To set a robot wrist's roll axis to zero, a fitter lines up two marks by eye. One is on a small plate on the fixed forearm. Your part carries the other and turns with the wrist.

Datum: the roll axis, and the tool-side face of the wrist's flange.
- Flange: 202 mm in diameter, two M3 threads in that face, 96 mm from the axis and 14 mm apart. Other screw heads reach out to 90 mm.
- Forearm plate: its marked face is 126.5 mm from the axis, and its near edge 65 mm behind the datum face. Its line runs lengthwise, almost to that edge.
- Between them the part passes over a 244 mm reducer flange.

It sees no load beyond knocks, but does see splashes and cleaning. 400 a year.

The two lines can only be compared well if they lie at the same height with hardly a gap. I use an angle of 1.5 mm stainless 304, laser-cut, engraved and bent once. It needs no paint that would fill the line.

The foot is 22 mm wide and lies on the flange's face under two M3 screws. It ends 91.5 mm from the axis, clear of the other screw heads. The upright leg reaches back over the rim, with its outer face at 126.5 mm, level with the plate. Its inner face passes the reducer's flange with 3 mm to spare.

The leg tapers from 22 to 8 mm, which leads the eye to the line, and stops 1 mm short of the plate. The line is 20 mm long and 0.16 mm wide. A misreading of 0.2 mm at this radius is about 0.1°.

The part in FreeCAD (millimetres):

```python
"""Zero pointer. The roll axis runs along z through x = 0, y = -123; the flange's tool-side face is at z = 1.5, and +z points back toward the forearm."""

import FreeCAD as App
import Part
from FreeCAD import Vector


M3_CLEAR = 3.4


def rectangle(x0, y0, x1, y1):
    return [(x0, y0), (x1, y0), (x1, y1), (x0, y1)]


ZERO_PLATE = (58, 22)
ZERO_T = 1.5
POINTER_BEND, POINTER_FOOT, POINTER_LEG, POINTER_TICK, POINTER_SCREWS = 2, 31.5, 62, (41, 61), [(-7, -27), (7, -27)]


def pierced(blank, t, holes):
    """A flat blank with round holes (x, y, d)."""
    for x, y, d in holes:
        blank = blank.cut(Part.makeCylinder(d / 2, t + 2, Vector(x, y, -1)))
    return blank


def bent(foot, upright, t, r):
    """An angle bracket: the foot lies on z = 0 behind y = 0, the upright rises from the bend."""
    half = max(v.X for v in foot.Vertexes if abs(v.Y) < 1e-6)
    section = Part.Face(Part.makePolygon([
        Vector(-half, 0, 0), Vector(-half, 0, t), Vector(half, 0, t), Vector(half, 0, 0), Vector(-half, 0, 0)]))
    bend = section.revolve(Vector(0, 0, t + r), Vector(1, 0, 0), 90)
    stand = App.Placement(Vector(0, r + t, r + t), App.Rotation(Vector(1, 0, 0), 90))
    return foot.multiFuse([bend, upright.transformed(stand.toMatrix())]).removeSplitter()


def leg(corners, t, radius):
    """A bracket's leg, rounded but for the two corners at the bend."""
    points = [Vector(x, y, 0) for x, y in corners]
    flat = Part.Face(Part.makePolygon(points + points[:1])).extrude(Vector(0, 0, t))
    edges = [e for e in flat.Edges
             if abs(e.CenterOfMass.z - t / 2) < 1e-6 and abs(e.CenterOfMass.y) > 1e-6]
    return flat.makeFillet(radius, edges)


def zero_pointer_legs():
    half = ZERO_PLATE[1] / 2
    foot = leg(rectangle(-half, -POINTER_FOOT, half, 0), ZERO_T, 2)
    upright = leg([(-half, 0), (half, 0), (4, POINTER_LEG), (-4, POINTER_LEG)], ZERO_T, 2)
    return pierced(foot, ZERO_T, [(x, y, M3_CLEAR) for x, y in POINTER_SCREWS]), upright


outside = POINTER_BEND + ZERO_T
pointer = bent(*zero_pointer_legs(), ZERO_T, POINTER_BEND)
tick = Part.makeBox(0.16, 0.3, POINTER_TICK[1] - POINTER_TICK[0],
                    Vector(-0.08, outside - 0.3, outside + POINTER_TICK[0]))

result = pointer.cut(tick)
Part.show(result)
```
